The rear belly of a toy puppy holds its charging board, switch and hind legs. Datum: the floor point below the body's swing axis; x backward, y right, z up, in mm.

- Upper shell: joins at z 52.5; bosses end at z 50, (33.1, ±7.2).
- Inner frame: wings at z 49.1 with 4.1 spigots down to 48.5, at (14.5, ±13.8). All four take 2 x 8 screws from below. The frame's lower arm has its underside at z 41.55, from x -3 to 8.5.
- Hind legs: stubs at x 23, 9 wide, z 45.3 to 56.9, shoulder at y 21.05, inner flange at 15.05; 3.6 N m each.
- Board: 19 x 21, centred at x 19.8, underside at z 41.5, screws at (20.3, ±7.8).
- Under it: micro-USB socket at x 14 (plug body 8.5 x 10.6), lamp at (14.5, 8.7), switch at x 23.4. The switch cap has a 5.6 x 9 plate at z 36.4 and a 3.8 x 4.4 knob, and travels 2 sideways.
- Chest shell: the front end swings inside it, up to 15.6° to each side with all play. The chest's rear edge is at x 5 at z 52.5 and bows forward below that.
- 100,000 a year.

Everything here goes in from above or is reached from below, so one ABS shell in a plain two-part mould can do it all.

The USB plug enters a walled well, 9 x 11.4 mm at its inner end, which clears the plug body by 0.25 mm a side or more and keeps it off the other parts. A walled 2 mm hole beside it shows the lamp. The switch knob has a 4.5 x 7.4 mm slot, and its plate slides in a shallow pocket above the slot.

Two bosses carry the board. It is wider than the space between the frame's screw tubes, so these have flats that leave 0.2 mm a side. The same tubes have shallow sockets on top for the frame's spigots, which place the frame.

Each leg seat is 5.8 mm thick, against a general wall of 2 mm, and opens upward so that the leg drops in. Its cheeks beside the stub are only (13 - 9.1) / 2 = 1.95 mm across, but under the stub and where it meets the frame's screw tube it is solid. The outside will sink a little there as it cools, mostly behind the leg. All four screw heads sit in 4.3 mm wells.

CAD program (CadQuery, mm):

```python
"""Lower rump shell."""

import math
import cadquery as cq


class Bead:
    """An egg-like body. Called with a point (along, across, deep), it tells about how far outside that lies."""

    def __init__(self, length, width, depth, full=(2, 2, 2, 2, 2), taper=(0, 0, 0)):
        self.length = length  # from its widest place to each end
        self.width = width  # half the width
        self.depth = depth  # to each side of its parting
        self.full = full  # toward each of those five: 2 is an ellipse, 3 is nearly square
        self.taper = taper  # how the width and the two depths grow along it

    def __call__(self, along, across, deep):
        run = min(max(2 * along / sum(self.length), -1.5), 1.5)
        u = abs(along / self.length[along > 0]) ** self.full[along > 0]
        v = abs(across / self.width / math.exp(self.taper[0] * run)) ** self.full[2]
        w = abs(deep / self.depth[deep > 0] / math.exp(self.taper[1 + (deep > 0)] * run)) ** self.full[3 + (deep > 0)]
        return ((u + v + w) ** 0.4 - 1) * (sum(self.length) + 2 * self.width + sum(self.depth)) / 6


WALL = 2
RIB = 1.2
DRAFT, SHUT_OFF = 0.6, 3  # the second where the halves of a mould shut on each other
FAR = 150  # beyond every piece
LIP, LIP_HIGH, LIP_PLAY = 1, 1, 0.1  # stepped joint of two shells
PLAY = 0.1  # a side, where one moulding is located in another
LEAD_IN = 0.3
PILOT, SCREW_HOLE, BOSS = 1.7, 2.3, 4.1  # for 2 mm tapping screws; the pilot hole at its mouth
WELL, TOWER, TOWER_FLOOR = 4.3, 6.5, 1.6  # a sunk screw's recess, and the tube round it
PARTING = 52.5
CHEST_EDGE_X, CHEST_EDGE_BOW = 5, (0.0145, 0.021)  # its rear edge at the parting, and how it bows forward below and above
TOWER_TOP = 50
RUMP_X, RUMP = 13.9, Bead((31.3, 25.3), 21, (21, 19.4), (2.5, 2.6, 2.15, 2.3, 2.15), (0, -0.19, -0.05))
WAIST = Bead((19, 19), 19, (18.7, 17.8), (2.5,) * 5)  # the ball that turns inside the chest
WAIST_CLEAR = 17  # degrees to each side; the crank swings it by 14.3, and play adds 1.3
RUMP_EDGE_BOTTOM = ((2.8, PARTING), (2.1, 40), (-1.2, 39), (-1.8, 30))
YOKE_SCREW, RUMP_SCREW = (14.5, 13.8), (33.1, 7.2)  # x, y
HIND_STUB, HIND_SEAT, HIND_FLANGE = 23, 21, 15.2  # the x of a leg's stub; the y of its seat and of its flange
STUB_W, STUB_UP, STUB_DOWN, STUB_CORNER, STUB_FLARE = 9, 4.4, 7.2, 2.2, 0.4  # eight-sided, from the parting; 24 MPa with 70 N at the wheel
STUB_PAD = (1.2, 1.7)
STUB_PLAY = 0.05
STUB_CHEEK = 2  # of its seat in the lower shells, where they join the towers
CASE_TOP = 46.7
LOWER_LUG_T = 2.6
ARM_T = 2.4
YOKE_PLAY = 0.15
YOKE_X = (2.5, 6)
YOKE_Y = 10.2
WING_Z = 49.1
WING_SPIGOT = 0.6
POWER_BOARD, POWER_X, POWER_Z, POWER_SCREW = (19, 21), 19.8, 41.5, (20.3, 7.8)
POWER_PLAY = 0.2  # a side, between the board and the flats of two towers
USB_X, USB_PLUG, USB_WELL_TOP = 14, (9, 11.4), 39.5  # micro-USB B: the socket stands in a well for a plug's body of up to 8.5 x 10.6
LED_AT, LED_HOLE = (14.5, 8.7), 2
SWITCH_X = 23.4
SWITCH_TRAVEL = 2
CAP_PLATE, CAP_KNOB, CAP_SEAT, CAP_PLAY = (5.6, 9), (3.8, 4.4), 36.4, (0.7, 1)  # play across its travel, and beyond it


def sin(degrees):
    return math.sin(math.radians(degrees))


def cos(degrees):
    return math.cos(math.radians(degrees))


def tan(degrees):
    return math.tan(math.radians(degrees))


def flanks(x, y):
    return [(x, y), (x, -y)]


def blend(a, b, radius):
    """Two bodies as one, with a fillet between them."""
    return min(a, b) - max(radius - abs(a - b), 0) ** 2 / (4 * radius)


def chest_edge(z):
    """The x of the chest's rear edge at this height."""
    return CHEST_EDGE_X - CHEST_EDGE_BOW[z > PARTING] * (z - PARTING) ** 2


def rump_reach(x, y, z):
    """The haunches, drawn in to a ball wherever the chest's edge sweeps over them."""
    bow = (CHEST_EDGE_X - chest_edge(z)) * min(abs(z - PARTING) / 16, 1)  # less of it near the parting, which leaves draft there
    behind = max(x - math.hypot(y, 2) * tan(WAIST_CLEAR) - CHEST_EDGE_X + bow + 0.8, 0)
    ball = WAIST(0, math.hypot(x, y), z - PARTING) - 1.3 * behind ** 2 / (behind + 3)
    return -blend(-RUMP(x - RUMP_X, y, z - PARTING), -ball, 3.5)


# the sculpted body's centre and rough size, where its seam is, and how closely its skin follows it
RUMP_CENTRE, RUMP_SIZE = (RUMP_X - 4, 0, PARTING), (28, 20, 20)
SEAM, AROUND, WITHIN = 180, 72, 0.15
SKIN_TOP = PARTING + 8  # above all that the lower shell needs of it


def spot(way):
    """Where a ray from the centre leaves the body, and the normal there."""
    def on_ray(t):
        return [c + t * v for c, v in zip(RUMP_CENTRE, way)]
    near, far = 0.2, 1.8
    for _ in range(6):
        middle = (near + far) / 2
        near, far = (middle, far) if rump_reach(*on_ray(middle)) < 0 else (near, middle)
    inner, outer = rump_reach(*on_ray(near)), rump_reach(*on_ray(far))
    x, y, z = on_ray(near + (far - near) * inner / (inner - outer))
    steps = ((0.3, 0, 0), (0, 0.3, 0), (0, 0, 0.3))
    return (x, y, z), [rump_reach(x + i, y + j, z + k) - rump_reach(x - i, y - j, z - k) for i, j, k in steps]


def under(way, inset):
    """That place, moved in by a wall."""
    place, normal = spot(way)
    depth = inset / math.hypot(*normal)
    return cq.Vector(*(p - n * depth for p, n in zip(place, normal)))


def ring(rise, inset):
    a, b, c = RUMP_SIZE
    turns = [SEAM + 360 * k / AROUND for k in range(AROUND)]
    return [under((a * cos(rise) * cos(turn), b * cos(rise) * sin(turn), c * sin(rise)), inset) for turn in turns]


def faired(rings, within):
    """One smooth skin over rings of points, filled up to its flat top; the first and the last ring are its poles."""
    rings = [rings[0][:1] * len(rings[0]), *rings[1:-1], rings[-1][:1] * len(rings[0])]
    face = cq.Face.makeSplineApprox([points + points[:1] for points in rings], tol=within, minDeg=3, maxDeg=3)
    block = cq.Solid.makeBox(2 * FAR, 2 * FAR, FAR, cq.Vector(-FAR, -FAR, SKIN_TOP - FAR))
    pieces = block.split(cq.Shell.makeShell([face])).Solids()
    return cq.Workplane(obj=min(pieces, key=lambda piece: piece.Volume()))


def skin(inset=0):
    count = 3 * AROUND // 4
    return faired([ring(-90 + 180 * k / count, inset) for k in range(count + 1)], WITHIN * (2 if inset else 1))


def rim(inset, start, end):
    """The body's outline at its parting, moved in and drawn up from one height to another."""
    points = [cq.Vector(p.x, p.y, start) for p in ring(0, inset)[::2]]
    edge = cq.Edge.makeSpline(points, periodic=True, parameters=list(range(len(points) + 1)))
    outline = cq.Wire.assembleEdges([edge])
    return cq.Workplane(obj=cq.Solid.extrudeLinear(outline, [], cq.Vector(0, 0, end - start)))


def above(z):
    return cq.Workplane(origin=(0, 0, z)).box(2 * FAR, 2 * FAR, FAR, centered=(True, True, False))


def peg(places, d, tip, root, draft=DRAFT):
    """Bosses, pins or holes along z: d across at the tip, and wider by their draft toward the root."""
    high, start, way = abs(root - tip), cq.Vector(0, 0, tip), cq.Vector(0, 0, root - tip)
    if draft:
        solid = cq.Solid.makeCone(d / 2, d / 2 + high * tan(draft), high, start, way)
    else:
        solid = cq.Solid.makeCylinder(d / 2, high, start, way)
    return cq.Workplane().pushPoints(places).eachpoint(lambda loc: solid.moved(loc))


def rib(places, long, wide, tip, root, draft=DRAFT):
    """Ribs or pockets along z: of this size at the tip, and wider by their draft toward the root."""
    grow = 2 * abs(root - tip) * tan(draft)
    solid = (
        cq.Workplane(origin=(0, 0, tip))
        .rect(long, wide)
        .workplane(offset=root - tip)
        .rect(long + grow, wide + grow)
        .loft(ruled=True)
        .val()
    )
    return cq.Workplane().pushPoints(places).eachpoint(lambda loc: solid.moved(loc))


def pilot(places, mouth, end):
    """The hole for a tapping screw; it narrows by its draft."""
    return peg(places, PILOT - 2 * abs(end - mouth) * tan(DRAFT), end, mouth)


LOWER_ARM_TOP = CASE_TOP - LOWER_LUG_T - YOKE_PLAY
YOKE_SEAT = WING_Z - WING_SPIGOT


def stub_outline(sides=0, ends=0):
    """The section of a leg's stub, grown at its sides and at its ends; its flanks lean, for the shells' moulds shut off there."""
    w, up, down, corner = STUB_W / 2 + sides, STUB_UP + ends, STUB_DOWN + ends, STUB_CORNER + 0.6 * sides
    half = [(w - corner, -down), (w - (down - corner) * tan(SHUT_OFF), corner - down), (w, 0), (w - (up - corner) * tan(SHUT_OFF), up - corner), (w - corner, up)]
    return [*half, *((-x, y) for x, y in half[::-1])]


def stub_pads():
    """The seats of a pair of legs on a lower shell; their faces have the draft."""
    reach = 2 * STUB_DOWN
    pads = (
        cq.Workplane("XZ", origin=(HIND_STUB, 0, PARTING))
        .workplane(offset=HIND_FLANGE)
        .polyline(stub_outline(*STUB_PAD))
        .close()
        .extrude(10)
        .edges("|Y")
        .filter(lambda edge: abs(edge.Center().z - PARTING) > 1)
        .fillet(3)
        .mirror("XZ", union=True)
    )
    block = rib([(HIND_STUB, 0)], 2 * STUB_W, 2 * (HIND_SEAT - reach * tan(DRAFT)), PARTING - reach, PARTING + reach)
    return block.intersect(pads)


def stub_holes():
    mouth = STUB_FLARE + 2 * STUB_PLAY
    sections = (
        (STUB_PLAY, HIND_FLANGE - 1),
        (STUB_PLAY, HIND_SEAT - STUB_FLARE - STUB_PLAY),
        (mouth, HIND_SEAT),
        (mouth, FAR / 3),
    )
    wires = [
        cq.Wire.makePolygon([cq.Vector(HIND_STUB + x, y, PARTING + z) for x, z in stub_outline(more, more)], close=True)
        for more, y in sections
    ]
    return cq.Workplane(obj=cq.Solid.makeLoft(wires, True)).mirror("XZ", union=True)


def torso_room(gaps):
    """The hollow of a torso shell and all beyond its parting, with the lip, and the seats of two legs."""
    pad = STUB_W / 2 + STUB_PAD[0] + 0.2
    lip = rim(LIP + LIP_PLAY / 2, PARTING, PARTING + LIP_HIGH)
    for start, end in ((HIND_STUB - pad, HIND_STUB + pad), *gaps):
        gap = cq.Workplane(origin=((start + end) / 2, 0, PARTING + LIP_HIGH)).box(end - start + 2 * LIP_PLAY, 60, 2 * LIP_HIGH)
        lip = lip.cut(gap)
    return (
        skin(WALL)
        # the flange of a leg bears on this
        .cut(rib(flanks(HIND_STUB, HIND_FLANGE + 4), STUB_W + 2 * STUB_CHEEK, 8, PARTING, PARTING - 20))
        .union(above(PARTING).cut(lip))
        .union(stub_holes())
    )


def towers(screw, turn, top=TOWER_TOP):
    """Tubes of a lower shell round its sunk screws, each joined to the wall."""
    return (
        peg([(0, 0)], TOWER, top, PARTING - 25)
        .union(rib([(3, 0)], 6, TOWER - 1, top, PARTING - 25))
        .rotate((0, 0, 0), (0, 0, 1), turn)
        .translate((*screw, 0))
        .mirror("XZ", union=True)
    )


def wells(screw, seat):
    return (
        cq.Workplane()
        .union(peg(flanks(*screw), WELL, seat, PARTING - 25))
        .union(peg(flanks(*screw), SCREW_HOLE, TOWER_TOP + 1, seat, 0))
    )


SCREW_SEAT, YOKE_SCREW_SEAT = TOWER_TOP - TOWER_FLOOR, YOKE_SEAT - RIB


def before_rump(edge):
    return cq.Workplane("XZ").polyline([*edge, (-30, edge[-1][1]), (-30, PARTING)]).close().extrude(30, both=True)


RUMP_GAPS = ((-30, 5), (YOKE_SCREW[0] - 3, HIND_STUB))  # no lip along the front edge and at the yoke's wings


def lower_rump_outside():
    floor = PARTING - 25
    openings = (  # for the USB plug, the switch and the charge light
        rib([(USB_X, 0)], *USB_PLUG, USB_WELL_TOP + 0.5, floor)
        .union(rib([(SWITCH_X, 0)], CAP_KNOB[0] + CAP_PLAY[0], CAP_KNOB[1] + SWITCH_TRAVEL + CAP_PLAY[1], CAP_SEAT + 0.5, floor))
        .union(peg([LED_AT], LED_HOLE, USB_WELL_TOP + 0.5, floor))
    )
    return (
        skin()
        .union(stub_pads())
        .cut(openings)
        .cut(wells(YOKE_SCREW, YOKE_SCREW_SEAT))
        .cut(wells(RUMP_SCREW, SCREW_SEAT))
    )


def lower_rump_inside():
    floor = PARTING - 25
    fittings = (
        towers(YOKE_SCREW, 100, WING_Z)
        .union(towers(RUMP_SCREW, 22))
        # flats let the power board down between the towers
        .cut(rib([(POWER_X, 0)], POWER_BOARD[0], POWER_BOARD[1] + 2 * POWER_PLAY, POWER_Z - LEAD_IN, WING_Z + 1))
        # a rib just under the frame's lower arm steadies it
        .union(rib([(sum(YOKE_X) / 2, 0)], RIB, YOKE_Y, LOWER_ARM_TOP - ARM_T - PLAY, floor))
        .union(rib([(USB_X, 0)], USB_PLUG[0] + 2 * RIB, USB_PLUG[1] + 2 * RIB, USB_WELL_TOP, floor))
        # a white tube leads the charge light out
        .union(rib([LED_AT], LED_HOLE + 2 * RIB, LED_HOLE + 3 * RIB, USB_WELL_TOP, floor))
        .union(rib([(SWITCH_X - 0.5, 0)], CAP_PLATE[0] + 3, CAP_PLATE[1] + SWITCH_TRAVEL + CAP_PLAY[1] + 0.6, CAP_SEAT, floor))
        .union(peg(flanks(*POWER_SCREW), BOSS, POWER_Z, floor))
        .cut(pilot(flanks(*POWER_SCREW), POWER_Z, POWER_Z - 5.4))
    )
    return (
        torso_room(RUMP_GAPS)
        .union(before_rump(RUMP_EDGE_BOTTOM))
        # the switch cap slides here
        .union(rib([(SWITCH_X, 0)], CAP_PLATE[0] + CAP_PLAY[0], CAP_PLATE[1] + SWITCH_TRAVEL + CAP_PLAY[1], CAP_SEAT, POWER_Z))
        .cut(fittings)
        # sockets of the yoke, and room for its wings
        .union(peg(flanks(*YOKE_SCREW), BOSS + 2 * PLAY, YOKE_SEAT, WING_Z + 1))
        .union(peg(flanks(*YOKE_SCREW), BOSS + RIB, WING_Z, PARTING + 1))
    )


outside = lower_rump_outside()
inside = lower_rump_inside()

result = outside.cut(inside)
```
